This is the front half of a cleaning robot's tower. 300 a year; injection moulds over 250 mm are ruled out.

Heights are from the floor, sides from the centreline. The shell runs from 263 mm to 1,065 mm and meets a like rear half at mid-length. It is 757 mm wide at the foot and 645 mm at the rim, in plan a rounded square that leans in by 4°.

Openings:
- a front panel 124 mm wide, from 388 mm up to the rim, with 28 mm lower corners
- three charging plates, 72 × 13 mm, 26 mm apart, the middle one at 326 mm
- a sliding round cover of 62 mm, 140 mm right of centre, at 331 mm
- four twin sensors at 846 mm, two 232 mm off centre and two on the flanks, each with two 20 mm cans 24 mm apart
- two camera leads, 246 mm off centre at 962 mm, whose plugs need 14 mm

Expect knocks and wet cloths.

With large injection moulds ruled out, a shell 802 mm high is vacuum formed from ABS and painted silver. The wall is 5 mm.

The shape has to leave its tool. The 4° lean gives no draft in a forward pull, but the plan's curve does: the flanks still stand at 2° where they meet the seam, so the half shell draws off forward.

All large openings are routed from straight ahead. The panel's opening has 0.4 mm at each side and runs out through the rim. Below it a band about 124 mm high keeps the two halves of the front in one piece. The charging slots, 73.5 × 14.5 mm, lie in this band with 11.5 mm bridges between them.

The outlet hole is 63.2 mm, so the sliding cover has 0.6 mm all round. Sensor holes of 21 mm and lead holes of 14 mm stand square to the curved skin, so they are drilled in a jig. The seam edge stops 0.2 mm short of mid-length, half of a 0.4 mm joint.

The model, in FreeCAD:

```python
"""Front shell."""

import math

import FreeCAD as App
import Part
from FreeCAD import Vector

SIDES = (-1, 1)
LEAD_HOLE = 14


def sin(degrees):
    return math.sin(math.radians(degrees))


def cos(degrees):
    return math.cos(math.radians(degrees))


def tan(degrees):
    return math.tan(math.radians(degrees))


def both(value):
    return -value, value


HALF_WIDTH, HALF_LENGTH = 385, 398
FLANK_R, CORNER_R = 720, 270  # the plan is a rounded square of arcs
SEAM_DRAFT = 2  # the flanks meet the side seam at this angle
LEAN, FOOT_INSET, SEAM = 4, 6.5, 0.4
SKIN = 5
FOOT_Z = 263
RIM_Z = 1065
NOSE_CENTRE = Vector(0, FLANK_R - HALF_LENGTH, 0)
FLANK_CENTRE = Vector(HALF_WIDTH - FLANK_R * cos(SEAM_DRAFT), FLANK_R * sin(SEAM_DRAFT), 0)
CHORD = NOSE_CENTRE - FLANK_CENTRE
CORNER_CENTRE = FLANK_CENTRE + CHORD * 0.5 + Vector(CHORD.y, -CHORD.x, 0).normalize() * math.sqrt((FLANK_R - CORNER_R) ** 2 - CHORD.Length**2 / 4)
CORNER_FROM, CORNER_TO = (math.degrees(math.atan2(CORNER_CENTRE.x - c.x, c.y - CORNER_CENTRE.y)) for c in (NOSE_CENTRE, FLANK_CENTRE))


def tower_inset(z):
    return FOOT_INSET + (z - FOOT_Z) * tan(LEAN)


def plan_point(compass, inset):
    """The point of the plan that looks toward compass: 0 the front, 90 the right, 180 the rear."""
    folded = math.degrees(math.acos(abs(cos(compass))))
    centre, radius = (NOSE_CENTRE, FLANK_R) if folded < CORNER_FROM else (CORNER_CENTRE, CORNER_R) if folded < CORNER_TO else (FLANK_CENTRE, FLANK_R)
    centre = Vector(centre.x * math.copysign(1, sin(compass)), centre.y * math.copysign(1, cos(compass)), 0)
    return centre + Vector(sin(compass), -cos(compass), 0) * (radius - inset)


def on_skin(compass, z):
    """A place on the tower: z points out of it and y up it."""
    at = plan_point(compass, tower_inset(z)) + Vector(0, 0, z)
    across = Vector(cos(compass), sin(compass), 0)
    out = Vector(sin(compass) * cos(LEAN), -cos(compass) * cos(LEAN), sin(LEAN))
    return App.Placement(at, App.Rotation(across, out.cross(across), out, "ZXY"))


PANEL_Z, PANEL_WIDTH, PANEL_CORNER = 388, 124, 28
SONAR_Z = 846
POD_COMPASS, POD_Z = 46, 962
SONAR_COMPASS = 39
FLANK_SONAR_COMPASS = 85
SONAR_PITCH = 24
SONAR_CAN = 20
PODS = [on_skin(s * POD_COMPASS, POD_Z) for s in SIDES]
CORNER_SONARS = [on_skin(s * SONAR_COMPASS, SONAR_Z) for s in SIDES]
FLANK_SONARS = [on_skin(s * FLANK_SONAR_COMPASS, SONAR_Z) for s in SIDES]
CHARGE_Z = 326
CHARGE_PITCH = 26
CHARGE_PLATE = (72, 13, 10)
CHARGE_ROWS = (-CHARGE_PITCH, 0, CHARGE_PITCH)
SPOUT_X, SPOUT_Z, COVER_D = 140, 331, 62


def front_arcs(inset, past):
    """The front half of the plan, from seam to seam; it runs on to y = past."""
    seam = Vector(FLANK_CENTRE.x + math.sqrt((FLANK_R - inset) ** 2 - (past - FLANK_CENTRE.y) ** 2), past, 0)
    turns = (CORNER_TO + 5, CORNER_TO, 45, CORNER_FROM)
    right = [seam, *(plan_point(a, inset) for a in turns)]
    points = [*right, plan_point(0, inset), *(Vector(-p.x, p.y, 0) for p in reversed(right))]
    return [Part.Arc(*points[k:k + 3]).toShape() for k in range(0, 10, 2)], points[-1], points[0]


def plan(inset, past):
    """The front half of the plan at an inset, closed along y = past."""
    arcs, end, start = front_arcs(inset, past)
    return Part.Wire(arcs + [Part.LineSegment(end, start).toShape()])


def lofted(rows, past):
    """A body through rows of height and inset."""
    return Part.makeLoft([plan(inset, past).translated(Vector(0, 0, z)) for z, inset in rows], True, True)


def tower(depth, past, low=FOOT_Z - 80, high=RIM_Z + 40):
    """The tower's body, so deep under its skin."""
    return lofted([(z, tower_inset(z) + depth / cos(LEAN)) for z in (low, high)], past)


def holes(places, d, depth, above=0.5):
    """Holes that run down the -z of each place, as a screw does."""
    return [
        Part.makeCylinder(d / 2, depth + above, place.multVec(Vector(0, 0, -depth)), place.Rotation.multVec(Vector(0, 0, 1)))
        for place in places
    ]


def slot(width, height, z):
    """A slot with round ends, routed in from the front."""
    x, r = (width - height) / 2, height / 2
    outline = Part.Wire([
        Part.LineSegment(Vector(-x, 0, z - r), Vector(x, 0, z - r)).toShape(),
        Part.Arc(Vector(x, 0, z - r), Vector(x + r, 0, z), Vector(x, 0, z + r)).toShape(),
        Part.LineSegment(Vector(x, 0, z + r), Vector(-x, 0, z + r)).toShape(),
        Part.Arc(Vector(-x, 0, z + r), Vector(-x - r, 0, z), Vector(-x, 0, z - r)).toShape(),
    ])
    return Part.Face(outline).extrude(Vector(0, -HALF_LENGTH, 0))


def front_windows():
    """What is routed out of the front shell, as seen from the front."""
    half, low = PANEL_WIDTH / 2 + SEAM, PANEL_Z - 2 * SEAM
    panel = Part.makeBox(2 * half, HALF_LENGTH, RIM_Z + 8 - low, Vector(-half, -HALF_LENGTH, low))
    lower_corners = [e for e in panel.Edges if e.CenterOfMass.z < low + 1 and abs(e.CenterOfMass.x) > half - 1]
    panel = panel.makeFillet(PANEL_CORNER, lower_corners)
    height = CHARGE_PLATE[1] + 1.5
    slots = [slot(CHARGE_PLATE[0] + 1.5, height, CHARGE_Z + row - 0.25) for row in CHARGE_ROWS]
    cover = Part.makeCylinder(COVER_D / 2 + 0.6, HALF_LENGTH, Vector(SPOUT_X, 0, SPOUT_Z), Vector(0, -1, 0))
    return [panel, *slots, cover]


def sonar_cans(places):
    return [place * App.Placement(Vector(x, 0, 0), App.Rotation()) for place in places for x in both(SONAR_PITCH / 2)]


FRONT_SHELL_HOLES = [(sonar_cans(CORNER_SONARS + FLANK_SONARS), SONAR_CAN + 1), (PODS, LEAD_HOLE)]

shell = tower(0, -SEAM / 2, FOOT_Z, RIM_Z)
shell = shell.cut(tower(SKIN, 5))
for window in front_windows():
    shell = shell.cut(window)
for places, d in FRONT_SHELL_HOLES:
    for hole in holes(places, d, 10, 2):
        shell = shell.cut(hole)

result = shell
Part.show(result)
```
